A small circuit board in a robot's pedestal keeps the encoders' counts alive from three cells. It must be fitted, and drawn out, through the window in front of it.

From the window's centre, with the window upright:
- Window: about 163 by 47 mm. Behind it are two lugs with M6 threads, ±69 mm sideways and 6 mm up.
- Between the lugs 120 mm are free. Under them the opening is 160 mm wide, from 10 to 23 mm below centre.
- Board: 126 by 42 mm, cells to the front. M3 holes ±59 mm sideways, 8 mm down and 16 up.
- Plugs on its back, 4 mm up: at −46, −34, 33, 41 and 49 mm sideways.
- Five cables must not pull on the plugs. Their clamp block is 110 × 24 × 25 mm, with M5 screws 96 mm apart.
- 60 a year.

Board and clamp lie at right angles: one faces the window, the other must hold cables that run straight back. One bend in a 3 mm S235 sheet gives both faces, laser-cut and powder-coated.

The foot, 150 by 42 mm, fits through the window and lies on the two lugs. Four 4.2 mm holes take press-in standoffs for the board. Two windows of 25 by 19 mm let the plugs through to the back, and the cables follow them.

The leg is 100 mm long and goes in through the wide slot below the lugs. Near its end, 84 mm back, two 6.4 mm holes hold press-in nuts for the clamp. The block lies on the leg's upper side and passes between the lugs, so tray, board, clamp and cables come out together. A tug on a cable then ends in the steel, well before the plugs.

CAD program (OpenSCAD, mm):

```openscad
// Board tray. The origin lies behind the window's centre, on the foot's front face; y points down, and z to the back.

$fn = 96;
eps = 0.01;

CLEARANCE = 6.6;  // M6

TRAY_SCREWS = [for (u = [-69, 69]) [u, 6]];
BOARD_HOLES = [for (u = [-59, 59], v = [-8, 16]) [u, v]];
STANDOFF = 4.2;
HEADER_V = 4;
BRACKET_T = 3;

// the backup board stands on its foot; on its leg a clamp takes the pull off the plugs
TRAY_W = 150;
TRAY_UP = 22;
TRAY_DOWN = 20;
TRAY_LEG = 100;
TRAY_CLAMP_Z = 84;
TRAY_CLAMP_SCREWS = [-48, 48];
CLINCH = 6.4;

WINDOW = [25, 19];
WINDOW_R = 3;
WINDOW_U = 41;

function arc(centre, r, from, to, steps = 24) =
    [for (k = [0 : steps])
        let (a = from + (to - from) * k / steps)
        centre + r * [cos(a), sin(a)]];

module oblong(size, r) {
    offset(r = r)
        square([size[0] - 2 * r, size[1] - 2 * r], center = true);
}

// Foot and leg, joined by a bend
module bracket() {
    t = BRACKET_T;
    bend = [TRAY_DOWN - 2 * t, 2 * t];
    rotate([90, 0, 90])
        linear_extrude(TRAY_W, center = true)
            polygon(concat(
                [[-TRAY_UP, 0]],
                arc(bend, 2 * t, -90, 0),
                [[TRAY_DOWN, TRAY_LEG], [TRAY_DOWN - t, TRAY_LEG]],
                arc(bend, t, 0, -90),
                [[-TRAY_UP, t]]
            ));
}

// A hole through the sheet, centred on its mid-plane
module drilled(d) {
    cylinder(d = d, h = BRACKET_T + 2 * eps, center = true);
}

module tray_windows() {
    for (way = [-1, 1])
        translate([way * WINDOW_U, -HEADER_V, -eps])
            linear_extrude(BRACKET_T + 2 * eps)
                oblong(WINDOW, WINDOW_R);
}

difference() {
    bracket();

    for (p = TRAY_SCREWS)
        translate([p[0], -p[1], BRACKET_T / 2])
            drilled(CLEARANCE);

    for (p = BOARD_HOLES)
        translate([p[0], -p[1], BRACKET_T / 2])
            drilled(STANDOFF);

    for (u = TRAY_CLAMP_SCREWS)
        translate([u, TRAY_DOWN - BRACKET_T / 2, TRAY_CLAMP_Z])
            rotate([90, 0, 0])
                drilled(CLINCH);

    tray_windows();
}
```
